Design the top board of a beech-look drawer cabinet that rolls under a desk, where knees and hands meet its edges. It lies on two 18 mm side boards whose outer faces are 400 mm apart and which run 455 mm back from their front edge; the drawer fronts stand 18 mm ahead of that edge. On the middle of each side's upper edge, connector bolts with an 11 mm long thread for a 5 mm hole stand at 96 and 359 mm from the front edge, and 8 mm dowels stand 11 mm proud at 32 and 423 mm. It may overhang the sides by up to 10 mm, and carries 50 kg spread over it. 12,000 are made each year.

Soft edges matter more here than strength: 50 kg over a 364 mm span stresses a 25 mm board by well under 1 MPa. I choose 25 mm MDF, because its fine core can be routed round and then covered with beech foil in one piece, edges included.

The board is 414 × 480 mm, so it stands 7 mm past the sides and the drawer fronts and ends flush at the rear. The front edge has a 12 mm radius above and below, nearly a full round.

The ends use the same radius, but only 9 mm of its rise. A full 12 mm would start curving 5 mm inside the side's outer face and leave an open wedge of about 1 mm along the joint. Cut off at 9 mm, the flat underside reaches almost 3 mm past the side.

Left square, the front and the ends would meet in a bare ridge of about 90° at knee height, and the rear corners and the upper rear edge would be as sharp. So the front corners are rounded by 25 mm in plan, and the ends' curve runs on round them; for that, a corner needs more than the curve's own 12 mm. The rear corners and the upper rear edge are rounded by 3 mm, which still leaves the side boards covered. Above the underside, every line left is blunter than 135°. All this is routed before the board is foiled.

Bolt and dowel holes are 12 mm deep from below, which leaves 13 mm of board over them.

The model, in FreeCAD:

```python
"""Top."""

import FreeCAD as App
import Part
from FreeCAD import Vector

WIDTH = 400
TOP_D, BOARD = 480, 18
TOP_T, OVERHANG, TOP_R = 25, 7, 12
TOP_END_RISE = 9  # the ends of the top take only this much of the radius
FRONT_CORNER_R, REAR_R = 25, 3  # corners in plan; the upper rear edge takes the rear's too
TRIM = 0.5  # the body with the ends is this much longer, front and rear, than the nose that trims it
DEPTH = TOP_D - OVERHANG - BOARD
INNER = WIDTH / 2 - BOARD
JOINT_X = INNER + BOARD / 2
HANDS = -1, 1
GRID = 32
BOLT_PILOT = 5
FACE_DEPTH = 12
DOWEL_D = 8
CAM_Y, DOWEL_Y = (3 * GRID, DEPTH - 3 * GRID), (GRID, DEPTH - GRID)

X, Y, Z = Vector(1, 0, 0), Vector(0, 1, 0), Vector(0, 0, 1)


def edges_along(shape, axis):
    return [
        e
        for e in shape.Edges
        if isinstance(e.Curve, Part.Line) and e.Curve.Direction.cross(axis).Length < 1e-6
    ]


def bore(body, points, d, depth):
    tools = [Part.makeCylinder(d / 2, depth, Vector(x, y, 0)) for x, y in points]
    return body.cut(tools)


nose = Part.makeBox(2 * WIDTH, TOP_D, TOP_T, Vector(-WIDTH, DEPTH - TOP_D, 0))
front = [e for e in edges_along(nose, X) if e.CenterOfMass.y < 0]
nose = nose.makeFillet(TOP_R, front)
upper_rear = [
    e for e in edges_along(nose, X) if e.CenterOfMass.y > 0 and e.CenterOfMass.z > TOP_T / 2
]
nose = nose.makeFillet(REAR_R, upper_rear)

top = Part.makeBox(
    WIDTH + 2 * OVERHANG,
    TOP_D + 2 * TRIM,
    TOP_T + 2 * (TOP_R - TOP_END_RISE),
    Vector(-WIDTH / 2 - OVERHANG, DEPTH - TOP_D - TRIM, TOP_END_RISE - TOP_R),
)
front_corners = [e for e in edges_along(top, Z) if e.CenterOfMass.y < 0]
top = top.makeFillet(FRONT_CORNER_R, front_corners)
top = top.makeFillet(TOP_R, edges_along(top, Y))  # the round runs on past the front corners
rear = max(top.Faces, key=lambda f: f.CenterOfMass.y)
top = top.makeFillet(REAR_R, rear.Edges)
top = top.common(nose)

top = bore(top, [(h * JOINT_X, y) for h in HANDS for y in CAM_Y], BOLT_PILOT, FACE_DEPTH)
top = bore(top, [(h * JOINT_X, y) for h in HANDS for y in DOWEL_Y], DOWEL_D, FACE_DEPTH)

result = top.removeSplitter()
Part.show(result)
```
